- Back shell of a prosthetic thumb. It slides over the drive housing and takes the cuff of a rubber bellows.
- Datum: thumb knuckle axis. x along the motor, y toward the back, z across from the middle.
- Housing: 16 mm wide. Two ears end it, 6.4 mm apart, of 5.4 mm radius about x 40.75, y 10.16. A 3 mm pin joins them at that centre. A lid on its back peaks at y 15.1, up to x 34.6. On its palm side sits a grip pad, 9.8 mm wide, from x 13.5 to 32.6. The pad's face lies at y -6.2 at x 13.5, y -4 at x 21 and y -2.2 at its end.
- Bellows cuff: oval inside with full corners (a superellipse of exponent 3.3), 21.2 mm across z by 23.2 mm along y, centred at y 5.2, x 19.2 to 29. It has an inner groove 0.5 mm deep near x 19.9, and is bonded on all round.
- A front shell closes the palm side from about x 33 on. Outside, it is 22.6 mm wide at x 38 and 21.6 mm at x 58.
- Two 2.2 mm tapping screws come through it at x 38 and 58, z 0, and end at y 16.5.
- Load: 22 N sideways at the thumb's pad.
- Drips, knocks. 200 a year.

For the cuff to grip and seal all round, the shell must be a closed tube at its root, which slides over the housing. Beyond that it can open toward the palm, where the front shell meets it. That tube-and-trough shape, with ribs inside, suits PA12 powder printing at 200 a year. It is smoothed and painted.

- The room inside is 16.5 mm wide for the 16 mm housing. At the neck 1.3 mm of wall remains over the middle of the housing's back, but only 0.8 mm at its two corners, near the least for powder printing.
- The neck is 0.2 mm over the cuff's size on each side, and a bead at its end stands 0.5 mm higher to hold the cuff.
- One rib, 6 mm wide, lies 0.1 mm over the housing's lid and stops rocking. Printing strays by 0.2 mm or more, so the rib is filed where it binds.
- A second, also 6 mm wide, enters the 6.4 mm gap between the ears and takes the sideways load. It holds both screws, in 1.75 mm holes 4.9 mm deep.
- A notch across the thumb's back marks the tip's root. It lies mostly in the front shell and only trims the end of this one, at about x 73.

The part in build123d (millimetres):

```python
"""Thumb sleeve."""

import functools
import math
from bisect import bisect
from itertools import accumulate
from build123d import *

STRETCH, BARB = 0.2, 0.5  # of the neck over the rubber cuff's size, on each side; the step that the cuff catches behind
PRINT_PLAY = 0.5  # across a printed seat
PROXIMAL_L = 42
MOTOR_TILT = 14  # against the line of the two pivots
SHELF_TOP = 2.6
HALF_W, EDGE_R = 8, 3
EAR_R = 5.4
BACK_Y = 13.8
COVER = (5.6, 34.6, 10.6, 1.3)  # from, to, width, crown
PAD_W, PAD_FROM, PAD_TO = 9.8, 13.5, 32.6
TONGUE_W = 6
THUMB = [(29, -11.5, 11.5, -7.3, 17.7, 3.3), (38, -11.3, 11.3, -6, 17.7, 2.7), (48, -11, 11, -3.5, 17.8, 2.5), (58, -10.8, 10.8, -2.6, 18, 2.5),
         (68, -10.6, 10.6, -4.8, 17.9, 2.4), (76, -10.2, 10.2, -6.2, 17.1, 2.3), (91.5, -9.8, 9.8, -5.6, 16.1, 2.2)]
THUMB_SEAM = [(31, -12, 0), (39, 13, 9), (68, 14.3, 8), (78, 20, 0)]
THUMB_NECK = (21, 10.6, 11.6)  # from, half sizes
THUMB_NOTCH = (74.4, 17, 1.6)
THUMB_SCREWS = (38, 58)
UP = (Align.CENTER, Align.CENTER, Align.MIN)
CUT = Mode.SUBTRACT
LENGTHWISE = Plane((0, 0, 0), x_dir=(1, 0, 0), z_dir=(0, 1, 0))  # rows of the digits


def polar(radius, degrees, centre=(0, 0)):
    return centre[0] + radius * math.cos(math.radians(degrees)), centre[1] + radius * math.sin(math.radians(degrees))


MIDDLE = polar(PROXIMAL_L, MOTOR_TILT)


def belt(*circles):
    """The face inside a belt led anticlockwise round circles (x, y, r); a negative r bends it inward, 0 is a corner."""
    spans = []
    for (x0, y0, r0), (x1, y1, r1) in zip(circles, circles[1:] + circles[:1]):
        out = math.degrees(math.atan2(y1 - y0, x1 - x0) - math.acos(round((r0 - r1) / math.hypot(x1 - x0, y1 - y0), 12)))
        spans.append((polar(r0, out, (x0, y0)), polar(r1, out, (x1, y1)), out))
    edges = []
    for (x, y, r), (_, arrive, before), (leave, onward, after) in zip(circles, spans[-1:] + spans, spans):
        if r:
            turn = (after - before) % 360 - 360 * (r < 0)
            edges.append(Edge.make_three_point_arc(arrive, polar(r, before + turn / 2, (x, y)), leave))
        if math.dist(leave, onward) > 1e-6:
            edges.append(Edge.make_line(leave, onward))
    return Face(Wire(edges))


def outline(*corners):
    """The face inside anticlockwise corners (x, y, radius)."""
    circles = []
    for a, b, c in zip(corners[-1:] + corners, corners, corners[1:] + corners[:1]):
        back, on = (Vector(p[0] - b[0], p[1] - b[1]).normalized() for p in (a, c))
        turn = on.cross(back).Z
        centre = Vector(b[:2]) + (back + on) * (b[2] / abs(turn))
        circles.append((centre.X, centre.Y, math.copysign(b[2], turn)))
    return belt(*circles)


def section(x, y0, y1, z0, z1, n):
    """A superellipse across X: n = 2 is an ellipse, 6 nearly a rectangle."""
    edges, turns = [], [k * math.pi / 400 for k in range(401)]
    for high in ((z1 - z0) / 2, (z0 - z1) / 2):
        fine = [Vector(x, (y0 + y1) / 2 + (y1 - y0) / 2 * math.copysign(abs(math.cos(t)) ** (2 / n), math.cos(t)),
                       (z0 + z1) / 2 + high * round(math.sin(t), 12) ** (2 / n)) for t in turns]
        run = [0, *accumulate((b - a).length for a, b in zip(fine, fine[1:]))]
        spots = [(bisect(run, s := run[-1] * k / 12) - 1, s) for k in range(1, 12)]
        points = [fine[0], *(fine[i] + (fine[i + 1] - fine[i]) * ((s - run[i]) / (run[i + 1] - run[i])) for i, s in spots), fine[-1]]
        ways = [Vector(0, 0, math.copysign(run[-1] / 12, way * high)) for way in (1, -1)]
        edges.append(Edge.make_spline(points, ways, parameters=list(range(13)), scale=False))
    return Wire(edges)


def even(rows, count):
    """Rows at even steps, on curves that pass through the given ones without overshooting."""
    steps = [math.hypot(b[0] - a[0], max(abs(v - u) for u, v in zip(a[1:5], b[1:5]))) for a, b in zip(rows, rows[1:])]
    rates = [[(v - u) / h for u, v in zip(a, b)] for a, b, h in zip(rows, rows[1:], steps)]
    slopes = [rates[0], *([2 * p * q / (p + q) if p * q > 0 else 0 for p, q in zip(a, b)] for a, b in zip(rates, rates[1:])), rates[-1]]
    out = []
    for i in range(count):
        s, k = i * sum(steps) / (count - 1), 0
        while k < len(steps) - 1 and s > steps[k]:
            s, k = s - steps[k], k + 1
        t, h = s / steps[k], steps[k]
        out.append([(1 + 2 * t) * (1 - t) ** 2 * a + t * (1 - t) ** 2 * h * p + t * t * (3 - 2 * t) * b + t * t * (t - 1) * h * q
                    for a, b, p, q in zip(rows[k], rows[k + 1], slopes[k], slopes[k + 1])])
    return out


def body(rows, at, wall=0.0, dome=0.0, count=18):
    """A smooth solid through rows. wall gives the room inside it, which runs past its open ends; dome closes the far end over that depth."""
    if wall:
        near = [(rows[max(k - 1, 0)], rows[min(k + 1, len(rows) - 1)]) for k in range(len(rows))]
        rows = [[r[0], *(r[i] + wall * math.hypot(1, (b[i] - a[i]) / (b[0] - a[0])) * (1 if i % 2 else -1) for i in range(1, 5)), r[5]] for r, (a, b) in zip(rows, near)]
        rows[0][0] -= 0.5
        rows[-1][0] += -wall if dome else 0.5
    if dome:
        x, y0, y1, z0, z1, n = rows[-1]
        y, z = (y0 + y1) / 2, (z0 + z1) / 2
        rows = rows[:-1] + [(x - (dome - wall) * (1 - math.sqrt(1 - f * f)), y + (y0 - y) * f, y + (y1 - y) * f, z + (z0 - z) * f, z + (z1 - z) * f, n)
                            for f in (1, 0.97, 0.93, 0.87, 0.8, 0.7, 0.6, 0.5, 0.4, 0.3, 0.2, 0.12)]
    return Solid.make_loft([at * section(*r) for r in even(rows, count)])


def pad_outline(more=0.0):
    return outline((PAD_FROM, -6.2 - more, 0), (21, -4 - more, 25), (PAD_TO + more, -2.2 - more, 0), (PAD_TO + more, SHELF_TOP, 0), (PAD_FROM, SHELF_TOP, 0))


THUMB_MID = (THUMB[0][3] + THUMB[0][4]) / 2
THUMB_RIB_Y = 12


@functools.cache
def thumb_body(wall=0.0):
    return body(THUMB, LENGTHWISE, wall, dome=10)


def pad_side_of(line, shift=0.0):
    """All that lies on the pad's side of a parting line."""
    face = outline((line[0][0], -30, 0), (110, -30, 0), (110, line[-1][1], 0), *line[::-1])
    return Solid.extrude(Pos(shift, -shift, -20) * face, (0, 0, 40))


def thumb_room():
    """The housing slides in here, along x."""
    with BuildPart() as room:
        for low, end in ((0.8, COVER[1] + 2), (2.9, MIDDLE[0] + EAR_R + 0.25)):
            with BuildSketch(Plane.YZ.offset(end)):
                with Locations((low, 0)):
                    RectangleRounded(MIDDLE[1] + EAR_R + 0.15 - low, 2 * HALF_W + PRINT_PLAY, EDGE_R, align=(Align.MIN, Align.CENTER))
            extrude(amount=PAD_FROM - end)
        extrude(pad_outline(0.2), PAD_W / 2 + 0.4, both=True)
    return room.part


start, wide, high = THUMB_NECK
with BuildPart() as sleeve:
    add(thumb_body())
    add(pad_side_of(THUMB_SEAM), mode=CUT)
    with Locations(THUMB_NOTCH[:2]):
        Cylinder(THUMB_NOTCH[2], 30, mode=CUT)
    neck = ((start - 1.8, 0), (start - 1.2, STRETCH + BARB), (start - 0.3, STRETCH), (THUMB[0][0] + 0.5, STRETCH))  # the bellows' cuff grips it behind a bead
    add(Solid.make_loft([LENGTHWISE * section(x, -wide - more, wide + more, THUMB_MID - high - more, THUMB_MID + high + more, THUMB[0][5]) for x, more in neck], ruled=True))
    add(thumb_room(), mode=CUT)
    with Locations((start, BACK_Y + COVER[3] + 0.1)):  # this rib lies 0.1 over the housing's lid
        Box(15, 1.2, TONGUE_W, align=(Align.MIN, Align.MIN, Align.CENTER))
    with Locations((COVER[1] + 0.6, THUMB_RIB_Y)):  # rib between the housing's ears
        Box(27, 4.5, TONGUE_W, align=(Align.MIN, Align.MIN, Align.CENTER))
    with Locations(*[Plane((x, THUMB_RIB_Y, 0), z_dir=(0, 1, 0)) for x in THUMB_SCREWS]):
        Cylinder(1.75 / 2, 4.9, align=UP, mode=CUT)

result = sleeve.part
```
